- Stops a slide's table at each end of its travel if the controller loses its place, and serves as the homing stop. One design for both ends: 10,000 a year.
- Seat: a boss 31 mm in diameter with a 24 mm bore, round a turning 16 mm screw. At one end a bearing lies 6 mm down the bore; its inner ring, 15.8 mm across, turns, and its outer ring starts at 16.4 mm.
- Contact must begin 10 mm from the boss's face. One end is struck by a flat nut flange, whose screw heads leave a 31 mm circle free; the other by the table's end face, which has an 18 mm wide groove running down from the screw.
- Blow: 45 kg at 300 mm/s, 0.5 × 45 × 0.3² = 2.0 J, with the motor still driving.
- Hard parts meet after 2.8 mm of squeeze; the end may take about 3.5 kN.
- Homing push: 2π × 1.2 N m × 0.9 / 0.010 m = 680 N.
- Dust and screw grease, 5 to 40 °C.

The stop has a narrow window: too soft and the hard parts meet, too stiff and the end is overloaded. I choose urethane of 95 Shore A, which also stands the grease, compression-moulded as a plain ring with a spigot.

The ring is 29 mm outside, which keeps it on the boss and 1 mm inside the nut's screw heads. The 18 mm bore clears the screw by 1 mm all round; in the spigot the press fit closes it to about 17.2 mm, which leaves 0.6 mm and still touches only the standing ring of the bearing. That leaves 406 mm² of rubber, 10 mm long. With a modulus of about 37 MPa, its stiffness is 406 × 37 / 10 = 1,500 N/mm. Against the nut's flange I estimate that the blow squeezes it 2.3 mm with 3.4 kN. That pushes 406 × 2.3 = 930 mm³ of rubber sideways, and the bulging ring has room for only about 760 mm³ in the 1 mm gaps inside and outside it. So in a full blow it rubs on the screw heads or the turning screw, and is to be looked at for cuts afterwards. Homing squeezes it only 680 / 1,500 = 0.45 mm and leaves both clear. The table's groove leaves about 290 mm² in contact and no bearing backs the spigot there, so that stop is softer and may use up the 2.8 mm. Both ends are to be tested.

The spigot is 6 mm long, to fit above the bearing, and 24.6 mm in diameter. Its 0.6 mm of oversize holds it in the bore without glue, and a 0.8 mm chamfer starts it. The mould parts at the shoulder.

The model, in FreeCAD:

```python
"""Bumper."""

import FreeCAD as App
import Part
from FreeCAD import Vector

FAR = (12, 24, 6)
BUMPER_D, BUMPER_L, BUMPER_BORE, BUMPER_SPIGOT, BUMPER_TIGHT = 29, 10, 18, 6, 0.6

bumper = Part.makeCylinder(BUMPER_D / 2, BUMPER_L)
spigot = Part.makeCylinder((FAR[1] + BUMPER_TIGHT) / 2, BUMPER_SPIGOT, Vector(0, 0, -BUMPER_SPIGOT))
bumper = bumper.fuse(spigot).removeSplitter()
bottom = [e for e in bumper.Edges if abs(e.CenterOfMass.z + BUMPER_SPIGOT) < 0.01]
bumper = bumper.makeChamfer(0.8, bottom)
bore = Part.makeCylinder(BUMPER_BORE / 2, BUMPER_L + BUMPER_SPIGOT + 2, Vector(0, 0, -BUMPER_SPIGOT - 1))
bumper = bumper.cut(bore)

result = bumper
Part.show(result)
```
